A hanging moth trap is carried by one 16 mm stainless rod that passes down through its control box. This part is the fixed stop on the rod, against which the box is drawn up from below.

Measured from the rod's axis, on the box's flat roof:
- The roof has a 16.5 mm hole for the rod, and an O-ring groove from 17.75 to 20.75 mm radius that this part must cover.
- An M4 earth stud hangs from this part at 14.5 mm radius and passes a 4.5 mm hole in the roof.
- The rod's lower end has two flats, which key the stop that limits the trap's turning. The stud sets the box's angle to them: seen from above, it stands 63° clockwise from the way one flat faces.
- A vent hood's edge stands 23 mm from the axis.
- The box is pulled up with 5 kN, which a tube of 17 mm bore and 19 mm outside brings to the roof's underside.
- No water may creep down the rod; the air is warm and wet.
- 300 a year.

The stop has to stay on the rod under 5 kN and seal there too, so I weld it all round. That calls for the rod's own kind of steel: 304, laser-cut from 6 mm plate. A weld with a 2 mm throat round 16 mm has 100 mm² and sees 50 MPa. The bore is 16.25 mm, so the disc slips onto the bar before welding, and is turned there to bring the stud's hole to its angle from the flats.

The outside is 45 mm. That covers the O-ring groove by 1.75 mm all round and still clears the vent hood by 0.5 mm. The stud's 4 mm hole lies at 14.5 mm radius, inside the seal, and 4.4 mm of metal is left between it and the bore. The hole is drilled in a jig, because the stud is pressed into it.

The stud's hole goes right through the disc, inside the O-ring, and a press fit alone is no sure seal: water on top could creep past the stud into the box. So once the stud is in, I weld its 4 mm upper end over all round. That weld lies on the upper face, and leaves the face on the O-ring flat.

The part in FreeCAD (millimetres):

```python
"""Spine collar. Seal-welded round the rod, it is the box's upper stop; its stud earths the rod, and sets the box's angle to the rod's flats"""

import FreeCAD as App
import Part
from FreeCAD import Vector

ROD_D = 16
SPINE_COLLAR_R = 22.5
SPINE_COLLAR_T = 6
SPINE_EARTH_AT = (-14.5, 0)
WELD_PLAY = 0.25


def round_bar(r, z0, z1, at=(0, 0)):
    return Part.makeCylinder(r, z1 - z0, Vector(at[0], at[1], z0))


part = round_bar(SPINE_COLLAR_R, 0, SPINE_COLLAR_T)
part = part.cut(round_bar((ROD_D + WELD_PLAY) / 2, 0, SPINE_COLLAR_T))
part = part.cut(round_bar(2, 0, SPINE_COLLAR_T, SPINE_EARTH_AT))  # the pressed stud's upper end is welded over, to keep water out

result = part
Part.show(result)
```
